- Moving body of a motor lock: carries arm, drum, switches and motor plate on one rail. 400 a year; cleanroom.
- Origin: drum axis at the rail's seat. X towards the arm, Y rearward, Z up, mm.
- Rail: 12 wide, centred on Y-15.5, M4 threads at X-19.5 and 5.5; it needs a side shoulder.
- Axle: 5 mm tail 10 long, shoulder at Z12.
- Drum 50.5 across, Z16.8 to 38.8; gear 46 across, up to Z62; vane of radius 31, 0.76 thick, at Z49.4.
- Fixed post, 7 across, at Y0: X20 released, X8 locked. Stop it 0.2 beyond each.
- Arm: 19.05 square, butts at X36.5, centre Y-11.5 Z29.3, two M4 at Y-15.5 Z25.3 and Y-7.5 Z33.3. 100 N inward.
- Sensor board at Y-37: M3 at X±17, Z35.8 and 60.8; switches at X±6 Z49.4, 6.4 wide, 12.3 high, 10.8 deep.
- Motor plate at Z65: M3 at X-21.3 and 26.5, Y-29.5.
- Base reaches up to Z-2.5, and behind Y26 up to Z29.5.

A front wall, a right wall and a foot are enough to join all these neighbours, and they leave the rear open for the drum and for short milling tools. The part is milled from 6061-T6 bar, which keeps the moving mass low, and anodised.

The front wall is 11 mm thick. The switches fit wholly inside its window, and the drum clears it by 0.75 mm. The right wall is 10.5 mm, which gives the arm's M4 screws more than two diameters of thread. A slot 4 mm high lets the vane through with 1.6 mm on each face.

The foot is 12 mm thick, with the rail's screws sunk 5.5 mm. Its slot for the post is 8 x 19.4 mm: 12 of travel, 7 of post and 0.2 at each end. A 1.5 mm lip underneath is the rail's shoulder. Rail seat, lip and axle hole are cut in one set-up, so the drum stands square to the travel.

The part in CadQuery (millimetres):

```python
"""Housing. Its origin is the front left corner, at the height of the rail's seat; the brief's datum, the drum's axis, stands at X25 Y37."""

import cadquery as cq

M4_CLEAR = 4.5
M4_BORE = 8
RAIL_L = 70
RAIL_W = 12
RAIL_X = -17
RAIL_Y = 21.5
RAIL_HOLES = [RAIL_X + RAIL_L / 2 + x for x in (-12.5, 12.5)]  # tapped M4 at the standard pitch of 25
HOUSING_L, HOUSING_W, HOUSING_H, HOUSING_T = 61.5, 35, 65, 11
TOP_L, CHAMFER_H = 55.5, 6.3
HOUSING_TOP = [(HOUSING_L, HOUSING_H - CHAMFER_H), (TOP_L, HOUSING_H), (0, HOUSING_H)]
LEG_X, FOOT_W, FOOT_T, FOOT_R, RAIL_SHOULDER, RAIL_SINK = 51, 45, 12, 7, 1.5, 5.5
BEAM_Z, GROOVE_W, GROOVE_DEEP = 49.4, 13.6, 3.5
WINDOW_W, WINDOW_R, FLAG_SLOT = 24, 3.5, 4
LEFT_SCREW, RIGHT_SCREW, M3_DEEP = (3.7, 7.5), (51.5, 7.5), 7
ARM_A = 19.05
ARM_Z = 29.3
ARM_Y = HOUSING_W - ARM_A / 2
ARM_HOLES = [(-4, -4), (4, 4)]
STROKE = 12
THROW = STROKE / 2
AXLE_AT = (25, 37)
CAM_TOP = 38.8
CAM_H = 22
CAM_Z = CAM_TOP - CAM_H
CAM_TRACK_R = 14
AXLE_HOLE = 5
FLAG_R = 31
FLAG_GAP = 1
CAM_PIN_AT = (AXLE_AT[0] + THROW + CAM_TRACK_R, AXLE_AT[1])
POST_D = 7
CAM_SLOT_W, OVERRUN = 8, 0.2
CAM_SLOT_L = STROKE + POST_D + 2 * OVERRUN  # the slot's ends take a knock off the thin walls of the drum's groove, which runs on the post, and keep the rail in its carriage
BOARD_SCREWS = [(x, z) for x in (-17, 17) for z in (-13.6, 11.4)]


housing = cq.Workplane("XZ").polyline([(0, 0), (HOUSING_L, 0), *HOUSING_TOP]).close().extrude(-HOUSING_W)

# room for cam and gear
room = (
    cq.Workplane("XZ", origin=(0, HOUSING_T, 0))
    .moveTo(0, FOOT_T)
    .lineTo(LEG_X - FOOT_R, FOOT_T)
    .tangentArcPoint((LEG_X, FOOT_T + FOOT_R), relative=False)
    .lineTo(LEG_X, HOUSING_H)
    .lineTo(0, HOUSING_H)
    .close()
    .extrude(-HOUSING_W)
)
housing = housing.cut(room).union(cq.Workplane().box(HOUSING_L, FOOT_W, FOOT_T, centered=False))

# shoulder for the rail
shoulder = cq.Workplane(origin=(0, RAIL_Y + RAIL_W / 2, -RAIL_SHOULDER)).box(
    HOUSING_L, FOOT_W - RAIL_Y - RAIL_W / 2, RAIL_SHOULDER, centered=False
)
housing = housing.union(shoulder)

# groove over the board's tracks
groove = cq.Workplane(origin=(HOUSING_L / 2, 0, BEAM_Z)).box(HOUSING_L, 2 * GROOVE_DEEP, GROOVE_W)

# window for the sensors
window = (
    cq.Workplane("XZ", origin=(AXLE_AT[0], 0, BEAM_Z))
    .rect(WINDOW_W, GROOVE_W)
    .extrude(-HOUSING_T)
    .edges("|Y")
    .fillet(WINDOW_R)
)

# slot for the flag
flag_slot = (
    cq.Workplane(origin=(*AXLE_AT, BEAM_Z))
    .circle(FLAG_R + FLAG_GAP)
    .extrude(FLAG_SLOT / 2, both=True)
)

# slot for the cam post
cam_slot = (
    cq.Workplane(origin=(CAM_PIN_AT[0] - THROW, CAM_PIN_AT[1], 0))
    .slot2D(CAM_SLOT_L, CAM_SLOT_W)
    .extrude(CAM_Z, both=True)
)
housing = housing.cut(groove).cut(window).cut(flag_slot).cut(cam_slot)

housing = (
    housing.copyWorkplane(cq.Workplane("XY", origin=(0, 0, FOOT_T)))
    .pushPoints([AXLE_AT])
    .hole(AXLE_HOLE)
    .pushPoints([(x, RAIL_Y) for x in RAIL_HOLES])
    .cboreHole(M4_CLEAR, M4_BORE, RAIL_SINK, FOOT_T)
    .copyWorkplane(cq.Workplane("XY", origin=(0, 0, HOUSING_H)))
    .pushPoints([LEFT_SCREW, RIGHT_SCREW])
    .hole(3, M3_DEEP)
    .copyWorkplane(cq.Workplane("XZ", origin=(AXLE_AT[0], 0, BEAM_Z)))
    .pushPoints(BOARD_SCREWS)
    .hole(3, HOUSING_T)
    .copyWorkplane(cq.Workplane("YZ", origin=(HOUSING_L, ARM_Y, ARM_Z)))
    .pushPoints(ARM_HOLES)
    .hole(4, HOUSING_L - LEG_X)
)

result = housing
```
